A robot's forearm drive hangs from a bracket and needs a watertight outer shell that also sheds its motor's heat. From the bracket's flat lower face, a 76 mm square flange reaches down 7 mm, the motor is 72 mm across to 111 mm, its gearbox, with a flange and screws below it, needs 70 mm across down to 161 mm, and a 40 mm nose ends at 195 mm, where the shell must be centred and sealed; wiring beside the motor reaches 56 mm from the axis on one side. Four M4 screws come down through the bracket at ±52.5 mm along the wiring's direction and ±22 mm across it, and stops hold the gasket at 1.2 mm. Two rods pass the drive across the narrow direction and leave 95 mm between them at full lean. It is hosed daily, and we make 600 a year in our own foundry.

The rods limit one direction and the wiring sets the other, so the section is oval: 132 × 90 mm at the mouth and 124 × 80 mm toward the foot. That taper, over 1° a side, is also the draft for a casting. Sand-cast A356 suits 600 a year from our own foundry and conducts the motor's heat.

Walls are 3.5 mm. Beside the lower end of the motor this leaves about 2.6 mm of air in the narrow direction.

Four bosses inside the mouth take M4 threads 10 mm deep, so no screw hole opens to the outside. The mouth is faced 1.2 mm below the bracket to suit the gasket's stops.

At the foot, the outside is rounded by 31 mm so that water runs off. The floor thickens to 8 mm round the nose, which gives room for a 40.2 mm bore and an O-ring groove 2.7 mm wide. The groove is 43.1 mm across and squeezes a 2 mm cord on the nose. Outside the thickening, the flat underside leaves only 2.4 mm of floor at two spots, 39 mm from the axis along the long direction. That is thin for a sand casting: the thickening's cone must start 54 mm from the axis instead of 44, which leaves 3.5 mm.

The part in build123d (millimetres):

```python
"""Pod shell. z points up from 85 mm above the bracket's lower face, x along the wiring's direction."""

import math
from collections import namedtuple
from functools import cache
from build123d import *

Ring = namedtuple("Ring", "d D w")  # bore, outside, width


def corners_of(x, y):
    return [(x, y), (-x, y), (-x, -y), (x, -y)]


PITCH = {3: 0.5, 4: 0.7, 5: 0.8, 6: 1, 8: 1.25, 10: 1.5, 12: 1.75, 14: 1.5, 15: 1, 16: 2}  # M14 and M15 are fine threads
GASKET_STOP = Ring(4.1, 8, 1.2)
GASKET_SET = GASKET_STOP.w
ORING_GROOVE = (1.55, 2.7)
POD_SECTION, POD_FOOT = (132, 90, 42), (124, 80, 38)
POD_SPLIT = -85
POD_BOTTOM = -280
POD_ROUND = 31
POD_WALL = 3.5
SHELL_SCREWS = corners_of(52.5, 22)
NOSE_D = 40
NOSE_ORING = -276
NOSE_PLAY = 0.2
HANGING, STANDING = (Align.CENTER, Align.CENTER, Align.MAX), (Align.CENTER, Align.CENTER, Align.MIN)


def above(z):
    return Plane.XY.offset(z)


def polygon(plane, points):
    return Face(Wire.make_polygon([plane.from_local_coords(p) for p in points]))


def outline(plane, points):
    """A sketch through (u, v) or, for a round corner, (u, v, radius)."""
    face = polygon(Plane.XY, [p[:2] for p in points])
    for u, v, radius in (p for p in points if len(p) == 3):
        face = face.fillet_2d(radius, [face.vertices().sort_by_distance((u, v, 0))[0]])
    return plane * face


def rounded(plane, width, bottom, top, corner, grow=0):
    w, r = width / 2 + grow, corner + grow
    return outline(plane, [(-w, bottom - grow, r), (w, bottom - grow, r), (w, top + grow, r), (-w, top + grow, r)])


def oblong(plane, long, wide, corner, grow=0):
    return rounded(plane, long, -wide / 2, wide / 2, corner, grow)


def drill(plane, spots, d, depth):
    """Holes under the plane, or under each of several; a negative depth goes up from it."""
    with Locations(*(p.location * Pos(*spot) for p in (plane if isinstance(plane, list) else [plane]) for spot in spots)):
        Cylinder(d / 2, abs(depth), align=HANGING if depth > 0 else STANDING, mode=Mode.SUBTRACT)


def tap(plane, spots, d, depth):
    """Blind threads, with the core hole two pitches deeper."""
    drill(plane, spots, d, depth)
    drill(plane, spots, round(d - PITCH[d] + 0.01, 1), depth + math.copysign(2 * PITCH[d], depth))


def lead_in(plane, d, lead):
    with Locations(plane):
        Cone(d / 2, d / 2 + lead, lead, align=HANGING, mode=Mode.SUBTRACT)


def seat(plane, d, depth, lead=0.5):
    """A bore under the plane's origin, with a lead-in."""
    drill(plane, [(0, 0)], d, depth)
    lead_in(plane, d, lead)


def edges_at(piece, z):
    return [e for e in piece.edges() if abs(e.bounding_box().min.Z - z) < 0.01 and abs(e.bounding_box().max.Z - z) < 0.01]


SHELL_TOP = POD_SPLIT - GASKET_SET


@cache
def shell_body(wall=0):
    with BuildPart() as body:
        nose = POD_BOTTOM - 2 + wall
        loft([oblong(above(nose), *POD_FOOT, -wall), oblong(above(SHELL_TOP + 2), *POD_SECTION, -wall)])
        fillet(edges_at(body, nose), POD_ROUND - wall)
    return body.part


def shell_room():
    with BuildPart() as room:
        add(shell_body(POD_WALL))
        for x, y in SHELL_SCREWS:
            with Locations((x * 1.01, y * 1.01, SHELL_TOP + 2)):
                Cone(7, 8, 17, align=HANGING, mode=Mode.SUBTRACT)
        with Locations((0, 0, POD_BOTTOM)):
            Cone(44, 26, 8, align=STANDING, mode=Mode.SUBTRACT)
    return room.part


with BuildPart() as shell:
    add(shell_body())
    add(shell_room(), mode=Mode.SUBTRACT)
    split(bisect_by=above(SHELL_TOP), keep=Keep.BOTTOM)
    split(bisect_by=above(POD_BOTTOM))
    seat(-above(POD_BOTTOM), NOSE_D + NOSE_PLAY, 10)
    deep, wide = ORING_GROOVE
    drill(above(NOSE_ORING + wide / 2), [(0, 0)], NOSE_D + 2 * deep, wide)
    tap(above(SHELL_TOP), SHELL_SCREWS, 4, 10)

result = shell.part
```
